Please design the piston seal for the smallest cylinder of a water-driven toy arm. The bore is 7.5 mm, smooth polycarbonate, oiled once at assembly. The stroke is 46 mm.

The piston is a moulded rod end. Measured forward from its shoulder, there is a neck of 3.2 mm diameter up to 1.6 mm, then a button of 4.65 mm diameter up to 3.4 mm. At the end of the stroke the barrel's end face comes within 4.5 mm of the shoulder.

The seal must hold water at 3 bar in use and 12 bar when a lever is forced. It must also hold when the lever is pulled and the water is at 0.95 bar of suction. Drag should be about 1 N, because a child's hand supplies the force. It is fitted by hand, without tools. We need 100,000 a year.

Pressure one way and suction the other, with little drag, suits a soft cap like a syringe's. It snaps over the button and can't be sucked off. I use NBR of 50 Shore, since the bore is oiled.

The cap is 4.4 mm long with a face 1.1 mm thick. One round bead lies over the button and does the sealing. It is 7.85 mm across when free. Between button and bore the rubber is squeezed from 1.60 to 1.42 mm, or 11%. A second bead near the open back only just reaches the bore, and wipes. Between them the cap is 7.0 mm across, so the rest doesn't rub.

The lip behind the button has a 3.45 mm opening. It stretches 35% to pass the button, which soft rubber allows by hand.

The seal is pressed from a slug. The mould parts at the open back, so no flash lies on either bead, and the cap is stripped off its core.

The model, in CadQuery:

```python
"""Pitch seal."""

from math import acos, atan2, cos, hypot, sin
import cadquery as cq

SEAL_LENGTH, SEAL_FACE, SEAL_BUTTON, SEAL_BEAD, SEAL_WALL, SEAL_LIP, SEAL_SQUEEZE = 4.4, 1.1, 1.8, 2, 1.6, 0.6, 0.11
PITCH_BORE = 7.5


def touch(point, x, y, r):
    """Where the line from a point below or above a circle touches the circle's outer side."""
    dx, dy = point[0] - x, point[1] - y
    swing = acos(r / hypot(dx, dy))
    angle = atan2(dy, dx) + (swing if dy < 0 else -swing)
    return x + r * cos(angle), y + r * sin(angle)


def seal_seat(bore):
    """The radii of the button that a seal snaps over, and of the seal's lip."""
    button = bore / 2 - min(SEAL_WALL, bore / 4) * (1 - SEAL_SQUEEZE)
    return button, button - min(SEAL_LIP, button / 3)


bore = PITCH_BORE

(button_r, lip), r = seal_seat(bore), bore / 2
waist, crest, bead = r - 0.25, button_r + min(SEAL_WALL, bore / 4), SEAL_LENGTH - SEAL_BEAD
roof, floor = SEAL_LENGTH - SEAL_FACE, SEAL_LENGTH - SEAL_FACE - SEAL_BUTTON
foot, neck, shoulder = (waist, 0), (waist, 1.4), (waist, bead + 0.9)
small_ring, big_ring = (r - 0.5, 0.6, 0.5), (crest - 0.8, bead, 0.8)
inside = [(0, SEAL_LENGTH), (0, roof), (button_r, roof), (button_r, floor), (lip, floor), (lip, 0.4), (lip + 0.3, 0)]

seal = (
    cq.Workplane("XZ")
    .moveTo(*foot)
    .lineTo(*touch(foot, *small_ring))
    .threePointArc((r, 0.6), touch(neck, *small_ring))
    .lineTo(*neck)
    .lineTo(*touch(neck, *big_ring))
    .threePointArc((crest, bead), touch(shoulder, *big_ring))
    .lineTo(*shoulder)
    .lineTo(waist - 0.02, SEAL_LENGTH)
    .polyline(inside, includeCurrent=True)
    .close()
    .revolve(360, (0, 0), (0, 1))
    .faces(">Z")
    .edges()
    .fillet(0.3)
)

result = seal
```
